Design the bed that carries one table's linear drive in a dispensing robot. Datum: the plane under the rails (z 0), mid-stroke (x, rearward) and the centre line (y).

- Rails: two, 12 wide, 385 long, at y ±23.5, M3 holes at 25 pitch.
- Motor below: shaft at x 175, pilot 38.1, M4 on a 47.14 square. Its 22 mm belt wheel spans z −16.5 to 1.5.
- Idler wheel, same size, at x −185. Its pin has an M6 stud at y −2.5 and a 16 mm collar, underside z −18.5, that swings 2.5 about the stud.
- Support bars: tops at z −21, M5 threads at x −246 and 79, y ±35.5; 5 mm pins 6 proud at x −234 and 91, y −22.
- Stop blocks at x ±210 and an end block at x −297: M4 at y ±22.
- Home switch: M3 at x 196.5, y −38 and −18. Its lead goes down through the bed at y −31.5, in a rubber sleeve for a 3.6 hole.
- Deck sheets: 1.5 thick, top z 2, edges y ±51.5.
- The table's saddle: underside z 13; its legs reach down to z 4 outside the bed, inner faces y ±56.
- Cover over the drive: 110 wide, edges down to z 21.5.

Moving mass is 9.2 kg; a stop takes 1.5 kN at z 14.5. Glue may drip. 600 a year.

Rails, belt and deck edges all run lengthwise, so the bed is a 6063-T6 extrusion, sawn to 519. Everything else is milled and drilled from above in one set-up, which keeps rails, motor and idler true to each other.

The bars' two pins place the bed. The front one, at x −234, has a round 5.03 hole; the rear one, at x 91, has a slot 5.03 wide and 5.5 long in x. Two round holes, 325 apart on 5.01 pins, would forgive a pitch error of only 0.02 between bed and bars, and ordinary milling can leave 0.05, so some beds wouldn't go on. The slot forgives 0.25 either way.

The belt runs in a trough 30 wide and 17 deep between the rails. The motor sits on the bed's back in a 38.2 bore, so the belt's middle is only 13.5 from its flange. A 22 mm spot face lets the idler's collar swing: 2 × (8 + 2.5) = 21.

Under each rail stands a solid rib 14 wide, which takes the M3 threads. Beside it a closed cell saves metal, and the M5 heads bear on the cell's 6 mm floor. The rail seats are extruded 0.4 high and milled. A shoulder 1 high on one side lines up the master rail.

Walls 6 thick rise to z 12, 1 below the saddle, and keep glue on the deck from the drive; the cover catches what falls from above. Slots 1.8 high in their outsides hold the deck sheets' edges without screws.

The part in build123d (millimetres):

```python
"""Y bed."""

from functools import cache
from build123d import *

PITCH = {2.5: 0.45, 3: 0.5, 4: 0.7, 5: 0.8, 6: 1, 8: 1.25, 10: 1.5, 12: 1, 14: 1, 6.35: 0.907, 9.728: 0.907, 13.157: 1.337}  # M12 and M14 are fine threads
G18, G14, UNF = 9.728, 13.157, 6.35  # ISO 228 pipe threads G1/8 and G1/4; 1/4-28 UNF
CORE = {**{d: round(d - p, 2) for d, p in PITCH.items()}, 8: 6.8, UNF: 5.5, G18: 8.8, G14: 11.8}  # tap drills
CLEAR = {3: 3.4, 4: 4.5, 5: 5.5, 6: 6.6, 8: 9}
SINK = {3: 6, 4: 8, 5: 9.5, 6: 11}  # counterbores for ISO 4762 heads
SLIP = 0.03
BOTH = (-1, 1)
SHEET = 1.5  # thickness of the deck sheets
DECK_Z = 130
BASE_D = 525
BAR_Y = (60, 385)
BAR_DOWEL, BED_DOWEL = 5, (12, -22)  # a pin's diameter, and its place behind the bar's middle and across the bed
PIN_SLOT = 5.5  # length of the rear pin's slot, which takes up pitch errors between bed and bars
RAIL_Y = 23.5
RAIL_W = 12
RAIL_PITCH = 25
BED_BACK, BED_WALL, TROUGH_Y, TROUGH_Z, DATUM_H = -21, 6, 15, -17, 1
CELL_Y, CELL_TOP = 29, -4
CELL_FLOOR = BED_BACK + BED_WALL
CARRIAGE_L = 76
MOTOR_PITCH = 47.14
MOTOR_HOLES = [(i * MOTOR_PITCH / 2, j * MOTOR_PITCH / 2) for i in BOTH for j in BOTH]
PILOT_BORE = 38.2  # the motor sits on the bed's back, so that the belt pulls only 13.5 from its flange
PIN_THROW = 2.5
PIN_COLLAR_T = 1.5
PIN_HOLE = 6.1
PIN_SPOT = 22
BUFFER_L = 15
OVERTRAVEL = 1
RAIL_SPARE = 85
SWITCH_Y = -28
SWITCH_RUN = 4
SWITCH_PITCH = 20
SWITCH_LEAD_Y = -31.5
SLEEVE_D = 3.6
DRIVE = {"X": (500, 275, -283, 115), "Y": (300, 175, -185, -9), "Z": (100, 117, -84, 11)}
Y_MID = 306
Y_SEAT = 128
END_T = 3
Y_COVER_W = 110
Y_BED_X = (END_T - Y_MID, BASE_D - END_T - Y_MID)
Y_WALL_Y, Y_WALL_TOP, DECK_SLOT_Y, DECK_SLOT_H = (48, 54), 12, 51, 1.8
Y_BED_SCREWS = [(y - Y_MID, s * 35.5) for y in BAR_Y for s in BOTH]
Y_BED_DOWELS = [(y - Y_MID + BED_DOWEL[0], BED_DOWEL[1]) for y in BAR_Y]
END_BLOCK = (12, 92, 20)
END_BLOCK_BOLT = 22
UNDER = (Align.CENTER, Align.CENTER, Align.MAX)


def level(points, z):
    return [(x, y, z) for x, y in points]


def drilled(d, depth):
    Cylinder(d / 2, depth, align=UNDER, mode=Mode.SUBTRACT)


def tapped(d, depth, through=False):
    """A thread at its major diameter; a blind one has three pitches of tap drill below it."""
    drilled(d, depth)
    if not through:
        drilled(CORE[d], depth + 3 * PITCH[d])


def counterbored(d, sink, depth):
    drilled(CLEAR[d], depth)
    drilled(SINK[d], sink)


def outline(points):
    """A face through corners (x, y) or (x, y, radius)."""
    if sum(a[0] * b[1] - b[0] * a[1] for a, b in zip(points, [*points[1:], points[0]])) < 0:
        points = points[::-1]
    with BuildSketch() as sketch:
        Polygon(*[p[:2] for p in points], align=None)
        for x, y, radius in (p for p in points if len(p) > 2):
            fillet(sketch.vertices().sort_by_distance((x, y, 0))[0], radius)
    return sketch.sketch


def mirrored(half):
    """The corners of one half of a section, and those of the other."""
    return [*half, *((-p[0], *p[1:]) for p in reversed(half))]


def oblong(xs, ys, radius):
    return outline([(xs[0], ys[0], radius), (xs[1], ys[0], radius), (xs[1], ys[1], radius), (xs[0], ys[1], radius)])


def slot(at, length, width):
    """A slot along x, by its overall length."""
    with BuildSketch() as sketch:
        with Locations(at):
            SlotOverall(length, width)
    return sketch.sketch


def prism(sketch, plane, start, end, mode=Mode.ADD):
    """Extrudes a sketch on a plane, between two distances along the plane's normal."""
    extrude(plane.offset(start) * sketch, amount=end - start, dir=plane.z_dir, mode=mode)


def rail_length(axis):
    return DRIVE[axis][0] + RAIL_SPARE


def rail_holes(axis):
    count = (rail_length(axis) - 10) // (2 * RAIL_PITCH)
    return [k * RAIL_PITCH for k in range(-count, count + 1)]


def rail_screws(axis):
    """Every second hole of both rails."""
    return [(x, s * RAIL_Y) for s in BOTH for x in rail_holes(axis)[::2]]


def buffer_root(axis):
    """From the middle of the stroke to the face that a buffer stands on."""
    return (DRIVE[axis][0] + CARRIAGE_L) / 2 + OVERTRAVEL + BUFFER_L


def switch_screws(axis):
    return [(rail_length(axis) / 2 + SWITCH_RUN, SWITCH_Y + s * SWITCH_PITCH / 2) for s in BOTH]


def ledges(wall, stock):
    """The inside of a rail bed, from wall to wall: a datum shoulder for the master rail, two seats and the belt's trough."""
    edge = RAIL_Y + RAIL_W / 2
    step = [(-edge, stock), (-edge, 0)] if stock else []
    return [(wall, DATUM_H), (edge - stock / 2, DATUM_H), (edge - stock / 2, stock), (TROUGH_Y, stock), (TROUGH_Y, TROUGH_Z, 1), (-TROUGH_Y, TROUGH_Z, 1), (-TROUGH_Y, stock), *step, (-wall, 0)]


def bed_section(right, cell_end, stock):
    """right: the corners of the right side, from the back to the top of the wall's inner face."""
    with BuildSketch() as section:
        add(outline([*right, *ledges(right[-1][0], stock), *mirrored(right)[len(right):]]))
        for side in BOTH:
            add(oblong((side * CELL_Y, side * cell_end), (CELL_FLOOR, CELL_TOP), 1), mode=Mode.SUBTRACT)
    return section.sketch


def drive_features(axis):
    """What every rail bed has for its rails, home switch, idler and motor."""
    _, motor, idler, _ = DRIVE[axis]
    with Locations(*level([*rail_screws(axis), switch_screws(axis)[1]], 0)):
        tapped(3, 6)
    with Locations((*switch_screws(axis)[0], 0)):
        tapped(3, -CELL_TOP, through=True)
    with Locations((switch_screws(axis)[0][0], SWITCH_LEAD_Y, 0)):
        drilled(SLEEVE_D, -BED_BACK)
    with Locations((idler, -PIN_THROW, TROUGH_Z)):
        drilled(PIN_SPOT, PIN_COLLAR_T)
        drilled(PIN_HOLE, TROUGH_Z - BED_BACK)
    with Locations((motor, 0, 0)):
        drilled(PILOT_BORE, -BED_BACK)
        with Locations(*MOTOR_HOLES):
            tapped(4, -BED_BACK, through=True)


DECK_LEVEL = DECK_Z - Y_SEAT
END_BLOCK_X = (Y_BED_X[0] + END_BLOCK[0] / 2, *(s * (buffer_root("Y") + END_BLOCK[0] / 2) for s in BOTH))  # the end block, then the two stop blocks


def y_bed_section(stock=0):
    shelf, out = DECK_LEVEL - SHEET, Y_COVER_W / 2
    return bed_section([(out, BED_BACK, 1), (out, shelf), (DECK_SLOT_Y, shelf), (DECK_SLOT_Y, shelf + DECK_SLOT_H), (Y_WALL_Y[1], shelf + DECK_SLOT_H), (Y_WALL_Y[1], Y_WALL_TOP, 1), (Y_WALL_Y[0], Y_WALL_TOP)], out - 5, stock)


@cache
def make_y_bed():
    with BuildPart() as part:
        prism(y_bed_section(), Plane.YZ, *Y_BED_X)
        drive_features("Y")
        with Locations(*level(Y_BED_SCREWS, DATUM_H)):
            counterbored(5, DATUM_H - CELL_FLOOR, DATUM_H - BED_BACK)
        with Locations((*Y_BED_DOWELS[0], 0)):
            drilled(BAR_DOWEL + SLIP, -BED_BACK)
        prism(slot(Y_BED_DOWELS[1], PIN_SLOT, BAR_DOWEL + SLIP), Plane.XY, BED_BACK, 0, Mode.SUBTRACT)
        with Locations(*[(x, s * END_BLOCK_BOLT, 0) for x in END_BLOCK_X for s in BOTH]):
            tapped(4, 10)
    return part.part


result = make_y_bed()
```
